A freezer door is filled with liquid foam after its key lock has been fitted. Keep the foam off the lock, and let a mechanic take out its nut and cam from behind later, when the door's inner liner is off.

Datum: the lock's axis at the inner face of the door's front sheet, seen from the front. The nut is 19 mm across flats. The cam is 18 mm wide and 3 mm thick, 29.4 to 32.4 mm behind the datum. It reaches 49 mm from the axis and 9 mm beyond it, and swings from upright to the right. The 8 mm head of its screw ends 35.5 mm back.

Upright, the cam passes through a slot in the door's top cap, whose floor lies 38.5 mm above the axis. From 24 mm up, the cap's front wall fills the first 2 mm behind the sheet. A gasket profile crosses 38.7 mm back. The lid of the foaming fixture keeps an opening in the foam behind the lock. Yearly quantity: 3,000.

The cam needs a free room that is shut to the foam on all sides but the top, where it leaves the door. A box open to the front and top gives that, once its joint with the top cap is sealed: the door's sheet closes its front, and the top cap's floor its top. It is injection moulded in ABS with 1.5 mm walls and glued to the sheet.

At its rim the case is 82 mm wide, 24 mm to the left of the lock and 58 mm to the right, where the cam lies when unlocked. The walls lean 4° to leave the mould, and still clear the cam's tip by 5 mm. A step 3.3 mm deep in the upper front edge makes room for the cap's wall.

Sealant shuts the joint with the cap. The step leaves about 1.5 mm open behind and under the cap's wall, which also has about 0.5 mm play behind the sheet, and the top edge, which slopes 1° for the mould, ends up to 0.6 mm below the cap's floor. Foam would run in there and jam the cam. So a bead of sealant is laid just before the cap is pushed on: 3 mm thick on the step in both side walls and across the sheet between the steps' lower ends, where the cap's wall dips into it, and 1.5 mm along the top edge.

The case is 35.7 mm deep, just past the cam screw's head and 3 mm short of the gasket profile.

A hatch of 62 × 27 mm in its back lets out the 58 mm cam, slightly tilted, and the nut, which is 22 mm over its corners. It also gives room to the screw's head. A stuck-on seal shuts it before foaming.

CAD program (build123d, mm):

```python
"""Lock case, drawn where it sits in the freezer: x to the right, y to the back, z up.
The brief's datum, the lock's axis at the sheet's inner face, is x = -195, y = -57.2, z = 1660."""

from build123d import *

BACK = (0, 1, 0)
CUT = Mode.SUBTRACT
THIN = 0.8
WALL, DRAFT = 2.5, 1  # the top cap's wall, and the slope of the case's top edge in degrees
NOSE = 58
NUT_PITCH = 30
DOOR_Z = 1000
DOOR_H = 1402
CAP_H = 11
SPIGOT = 6
DOOR_TOP = DOOR_Z + DOOR_H / 2
LOCK = (-195, 1660)
CAM_L = 49


def pair(middle, pitch=NUT_PITCH):
    return middle - pitch / 2, middle + pitch / 2


def run(section, axis, start, end, mode=Mode.ADD):
    """Extrudes a section, drawn in the two other coordinates, along x, y or z."""
    way = Vector(*(float(axis == k) for k in "xyz"))
    plane = {"x": Plane.YZ, "y": Plane.XZ, "z": Plane.XY}[axis]
    extrude(Pos(way * start) * (plane * section), amount=end - start, dir=way, mode=mode)


def shape(*corners):
    """A polygon; a corner's third number is its radius."""
    face = Face(Wire.make_polygon([c[:2] for c in corners]))
    for x, y, r in (c for c in corners if len(c) == 3):
        face = face.fillet_2d(r, [face.vertices().sort_by_distance((x, y, 0))[0]])
    return face


def oblong(x0, x1, y0, y1, *r):
    return shape((x0, y0, *r), (x1, y0, *r), (x1, y1, *r), (x0, y1, *r))


CASE = (LOCK[0] - 24, LOCK[0] + CAM_L + 9, LOCK[1] - 23, DOOR_TOP - WALL, -21.5)  # the lock case: x0, x1, z0, z1, and y of its back
CASE_WALL, CASE_LEAN = 1.5, 4
HATCH = (LOCK[0] + 17, LOCK[1])
HATCH_W = 62
HATCH_H = 27


def case_body(inset):
    """It runs on past the case's open top."""
    x0, x1, z0, z1, back = CASE
    with BuildPart() as body:
        extrude(Pos(0, THIN - NOSE) * (Plane.XZ * oblong(x0 + inset, x1 - inset, z0 + inset, z1 + 20, 8 - inset)), back - inset + NOSE - THIN, dir=BACK, taper=CASE_LEAN)
        fillet(body.edges().group_by(Axis.Y)[-1], 2.3 - inset)
    return body.part


def case_step():
    """Clears the top cap's wall; sealant fills the gap that is left."""
    return Solid.extrude_taper(Pos(0, THIN - NOSE) * (Plane.XZ * oblong(CASE[0] - 5, CASE[1] + 5, DOOR_TOP - CAP_H - SPIGOT - 1.5, DOOR_TOP + 25)), Vector(0, WALL + 0.8, 0), CASE_LEAN)


def hatch(grow):
    return oblong(*pair(HATCH[0], HATCH_W + 2 * grow), *pair(HATCH[1], HATCH_H + 2 * grow), 4)


z1, back = CASE[3:]
with BuildPart() as case:
    add(case_body(0))
    add(case_body(CASE_WALL), mode=CUT)
    split(bisect_by=Plane((0, THIN - NOSE, z1)).rotated((-DRAFT, 0, 0)), keep=Keep.BOTTOM)
    add(case_step(), mode=CUT)
    run(hatch(0), "y", back - 2, back, CUT)

result = case.part
```
